- Carries torque from a coupling to a 60 mm boat propeller, and thrust back to a ball bearing.
- Stations in mm, forward from the propeller's middle:
  - propeller: 5 mm bore, −10 to 10, held aft by a washer and a 5 mm high M4 nut
  - driving hub: 5 mm bore, 10 to 19, M4 set screw at 14.5
  - plain bush: 6 mm bore, 20.5 to 34
  - lip seal for a 6 mm shaft, 222 to 226; free lip 5.6 mm
  - ball bearing: 4 mm bore, 229 to 234
  - coupling hub: 4 mm bore, 234 to 246, M3 set screw at 241.5
- The shaft goes in from aft, through the seal.
- 0.7 N m peak; 33 N thrust, ahead and astern; 5,500 rpm.
- Fresh water aft, grease inside.
- 80 a year.

Everything slides on from one end or the other, so the diameters step down both ways from a 5.95 mm journal. I turn it from 316 stainless, for the water, and grind the journal for bush and seal. The tip is ground too, to 3.98 to 3.99 mm, so that bearing and coupling hub slide on: the bearing's bore may be as small as 3.992 mm, and a 4.00 mm tip would be 0.008 mm too big for it.

Aft, a 4.95 mm seat takes hub and propeller. It stops 2 mm inside the propeller, so the M4 nut draws both against the shoulder at 19 mm.

Forward, the tip passes the 5.6 mm lip untouched, flat included. A 15° ramp then opens the lip gently. The shoulder at its fore end takes thrust ahead. The bearing's bore may be rounded by 0.5 mm at its corner, which leaves 2 mm² in contact: 33 N gives 16 MPa, little for 316. Astern, the coupling hub's screw does.

Each set screw gets a flat, 2 mm from the axis aft and 1.6 mm forward. The forward one is the weakest place in torsion. Counting only the 3.59 mm circle that fits inside it, 0.7 N m gives 77 MPa, which 316 carries.

CAD program (FreeCAD, mm):

```python
"""Propeller shaft. The nut draws propeller and driving hub against the aft shoulder; the fore one bears on the bearing. The tip and its flat pass the seal's lip without touching."""

import math
import FreeCAD as App
import Part
from FreeCAD import Vector

LEAD_IN = 0.5
HUB_L = 20
BORE, SHAFT_D, FLAT_R, FLAT_W, SHAFT_END, SHAFT_STEP, SHAFT_RELIEF = 5, 4.95, 2, 6, -18, -8, 1.5
JOURNAL_D = 5.95
TIP_D = 3.985  # ground to 3.98 to 3.99: the bearing's bore may be as small as 3.992
TIP_FLAT_R = 1.6
SEAL_RAMP = 1.3
SEAL_RAMP_ANGLE = 15
DOG_L = 9
NOSE_L = 3
BUSH_FLANGE_T = 1.5
BUSH_GAP = 1.5
TUBE_L = 190
GALLERY_L = 10
SEAL_L = 4
LEAK_ROOM = 3
BEARING_L = 5
DOG_S = HUB_L / 2
SHOULDER_S = DOG_S + DOG_L
TUBE_S = SHOULDER_S + BUSH_GAP + BUSH_FLANGE_T
TUBE_END = TUBE_S + TUBE_L
SEAL_S = TUBE_END + GALLERY_L
BEARING_S = SEAL_S + SEAL_L + LEAK_ROOM
CIRCLIP_S = BEARING_S + BEARING_L
SHAFT_TIP = CIRCLIP_S + NOSE_L + DOG_L
KEY_S = SHAFT_TIP - DOG_L / 2
FLATS = [(DOG_S + DOG_L / 2, FLAT_R), (KEY_S, TIP_FLAT_R)]


def tand(angle):
    return math.tan(math.radians(angle))


def profile(points):
    """A closed outline on XZ; it is the half section (radius, z) of a turned piece."""
    corners = [Vector(r, 0, z) for r, z in points]
    return Part.Face(Part.makePolygon(corners + corners[:1]))


seat, journal, tip, relief = SHAFT_D / 2, JOURNAL_D / 2, TIP_D / 2, SHAFT_STEP - SHAFT_RELIEF
shaft = profile([(0, SHAFT_END), (1.5, SHAFT_END), (2, SHAFT_END + LEAD_IN), (2, relief), (1.5, relief), (1.5, SHAFT_STEP), (seat, SHAFT_STEP),
                 (seat, SHOULDER_S), (journal, SHOULDER_S), (journal, BEARING_S - SEAL_RAMP), (journal - SEAL_RAMP * tand(SEAL_RAMP_ANGLE), BEARING_S),
                 (tip, BEARING_S), (tip, SHAFT_TIP - LEAD_IN), (tip - LEAD_IN, SHAFT_TIP), (0, SHAFT_TIP)]).revolve(Vector(0, 0, 0), Vector(0, 0, 1), 360)
for s, r in FLATS:
    shaft = shaft.cut(Part.makeBox(2, BORE, FLAT_W, Vector(r, -BORE / 2, s - FLAT_W / 2)))

result = shaft
Part.show(result)
```
